When a 96-well plate is spun at over 2,000 g, its thin well bottoms sag unless something holds them up. Design that support.

The plate stands by its skirt on a flat sheet-metal carrier, 0.91 mm thick. Under the wells this leaves a space of 76 x 112 mm, 1.5 mm high. The carrier's floor has two 4.2 mm holes on its long centre line, 40 mm either side of the middle, and lies directly on another metal floor. A second plate is stacked on the first; together they press with up to 4.4 kN. The support must come out for cleaning without tools, stay in place when plates are changed, and stand a 121 °C autoclave. Two per machine make 6,000 a year.

Silicone takes the autoclave and follows small unevenness under the wells. Its upper face bears on 72 x 108 mm less 86 mm² at the rounded corners and 679 mm² of dimples, about 7,010 mm². Even if it carries the whole 4.4 kN, the pressure is only 4,400 / 7,010 = 0.63 MPa.

The sheet is 1.5 mm thick, so it just fills the height under the wells while the plate still stands on its skirt. At 72 x 108 mm with rounded corners it leaves 2 mm all round, so it never catches the skirt when a plate goes in.

Two 4 mm studs underneath drop into the carrier's holes. They place the pad without glue, and it lifts out for washing. They are 0.8 mm long, less than the carrier's thickness, so they can't touch the floor below and push the pad up.

The upper face has a grid of shallow dimples at 8 mm pitch. Studs and dimples both taper, and the whole piece comes out of a plain two-part mould.

CAD program (FreeCAD, mm):

```python
"""Pad."""

import FreeCAD as App
import Part
from FreeCAD import Vector

PAD, PAD_T, PAD_STUDS = (72, 108), 1.5, [(0, -40), (0, 40)]

pad = Part.makeBox(*PAD, PAD_T, Vector(-PAD[0] / 2, -PAD[1] / 2, 0))
pad = pad.makeFillet(10, [e for e in pad.Edges if abs(e.Length - PAD_T) < 1e-6])

dimples = [
    Part.makeCone(1, 1.5, 0.5, Vector(8 * (i - 3.5), 8 * (j - 5.5), PAD_T - 0.5))
    for i in range(8)
    for j in range(12)
]
pad = pad.cut(dimples)

# they place the loose pad in the carrier
studs = [Part.makeCone(1.8, 2, 0.8, Vector(x, y, -0.8)) for x, y in PAD_STUDS]
pad = pad.fuse(studs).removeSplitter()

result = pad
Part.show(result)
```
